A small dust door in an indoor socket must shut by itself each time a plug is withdrawn, for at least 750 cycles. The spring that does this sits round a 1.9 mm arbor on the door's pivot, in 1.35 mm of axial room; it reacts on a floor edge 3.1 mm behind the axis and 0.8 mm below it, and pushes forward on an upright face of the door 1.3 mm in front of the axis. Over the door's 90° of opening its moment should stay between 0.15 and 1.2 N mm, and 1,000,000 are needed a year.

A torsion coil fits round the pivot and needs no other room. It is 0.2 mm stainless spring wire, coiled by machine to a mean diameter of 2.4 mm with about 4.3 turns. At a pitch of 0.21 mm the coil is 1.1 mm long, inside the 1.35 mm available.

It is coiled 30° short of its fitted angle, so it already presses when the door is shut. With about 0.43 N mm per radian, the moment is 0.2 N mm shut and 0.9 N mm open. The bending stress when open is 0.9 / 0.000785, about 1,150 MPa, which hard-drawn spring wire this thin can take.

Opening winds the coil tighter. Its bore shrinks from 2.2 to about 2.07 mm and still clears the arbor. Both legs leave the coil at a tangent: one, 4.5 mm long, rises 9.5° onto the floor edge, and the other reaches 5 mm up the door.

CAD program (FreeCAD, mm):

```python
"""Shutter spring, drawn as fitted with the door shut; it is coiled with 30° less turn than this.
Wound about z; the floor's leg comes in along +y, and both legs are tangent to the coil."""

import math

import FreeCAD as App
import Part
from FreeCAD import Vector

WIRE_D = 0.2
COIL_R = 1.2
COIL_PITCH = 0.21
FLOOR_LEG = 4.5
LEG_RISE = 9.5
DOOR_LEG = 5
COIL_TURNS = 4.25 + LEG_RISE / 360

coil = Part.makeHelix(COIL_PITCH, COIL_PITCH * COIL_TURNS, COIL_R).Edges[0]
coil_start = coil.valueAt(coil.FirstParameter)
coil_end = coil.valueAt(coil.LastParameter)

leg_start = coil_start - Vector(0, FLOOR_LEG, 0)
leg = Part.makeLine(leg_start, coil_start)

door_angle = math.radians(180 + LEG_RISE)
door_leg = Part.makeLine(
    coil_end,
    coil_end + Vector(math.cos(door_angle), math.sin(door_angle), 0) * DOOR_LEG,
)

path = Part.Wire([leg, coil, door_leg])

profile = Part.Wire(Part.makeCircle(WIRE_D / 2, leg_start, Vector(0, 1, 0)))
spring = path.makePipeShell([profile], True, True, 0)

result = spring
Part.show(result)
```
